At the outer end of each bushing, a 630 A line lug with two bolt holes at 44.45 mm (NEMA) has to be connected to an M16 copper stem that points straight out of the switch. The joint starts from the flat end of a copper collar, 30 mm across; from this face the stem stands out 26 mm and carries a spring washer 24.4 mm across and two thin nuts, 24 mm across flats, tightened to 40 N m. The connection may reach up to 164 mm from the collar, must leave 160 mm of air to its neighbour 225 mm away, and works outdoors at -40 to 50 °C; the yearly need is 4,800.

The lug needs a flat blade beside the stem, so the terminal is an angle, cut and bent from 6 mm copper and tinned against corrosion. The blade is 32 mm wide: 32 x 6 = 192 mm², or 3.3 A/mm² in the full section at 630 A. Between neighbours it leaves 225 - 32 = 193 mm of air.

The blade's inner face is 18.5 mm from the stem's axis, and the nuts' corners reach 13.9 mm, so they turn freely. The bend's inner radius is 9 mm, and its foot would lift the washer's edge. A 27 mm spot face makes the seat flat there. With the play of the 17 mm hole and of the washer on the stem, the washer's edge can reach 12.2 + 0.5 + 0.1 = 12.8 mm from the hole's axis: 0.3 mm past a 25 mm spot face, where it would ride up on the bend, but 0.7 mm inside this one. The cut leaves over 5 mm of copper in the bend.

The 14.3 mm lug holes are centred 39.6 and 84 mm from the collar. The nearer one begins 6 mm beyond the stem's end, so a socket can reach the bolt's inner nut. The blade ends at 97 mm. The stem's hole is 17 mm; it lies close to the bend and is drilled after bending, which would otherwise distort it.

The part in CadQuery (millimetres):

```python
"""Terminal."""

import cadquery as cq

SHOULDER_X = 423
STEM_D = 16
FERRULE_L = 13
TERMINAL_X = SHOULDER_X + FERRULE_L
BLADE_W, BLADE_T, BLADE_BEND, BLADE_U, BLADE_TIP_X = 32, 6, 9, 24.5, 533
SPOT_FACE_D = 27
NEMA_D, NEMA_PITCH, NEMA_END = 14.3, 44.45, 13  # NEMA two-hole pad; a socket on the inner M12 nut passes the end of the stem


def bent_terminal():
    reach, inside = BLADE_TIP_X - TERMINAL_X, BLADE_U - BLADE_T
    bend = BLADE_BEND + BLADE_T
    return (
        cq.Workplane("YZ")
        .moveTo(-BLADE_W / 2, 0)
        .lineTo(BLADE_U - bend, 0)
        .tangentArcPoint((BLADE_U, bend), relative=False)
        .lineTo(BLADE_U, reach)
        .lineTo(inside, reach)
        .lineTo(inside, bend)
        .tangentArcPoint((BLADE_U - bend, BLADE_T), relative=False)
        .lineTo(-BLADE_W / 2, BLADE_T)
        .close()
        .extrude(BLADE_W / 2, both=True)
        .edges("|Z").edges("<Y").fillet(BLADE_W / 2 - 1)
        .edges("|Y").edges(">Z").fillet(3)
        .copyWorkplane(cq.Workplane("XY", origin=(0, 0, BLADE_T)))
        .hole(STEM_D + 1, BLADE_T)
        .copyWorkplane(cq.Workplane("XZ", origin=(0, inside, 0)))
        .pushPoints([(0, reach - NEMA_END), (0, reach - NEMA_END - NEMA_PITCH)])
        .hole(NEMA_D, BLADE_T)
    )


# a flat seat for the washer, at the foot of the bend
spot_face = cq.Workplane("XY", origin=(0, 0, BLADE_T)).circle(SPOT_FACE_D / 2).extrude(BLADE_BEND)

result = bent_terminal().cut(spot_face)
```
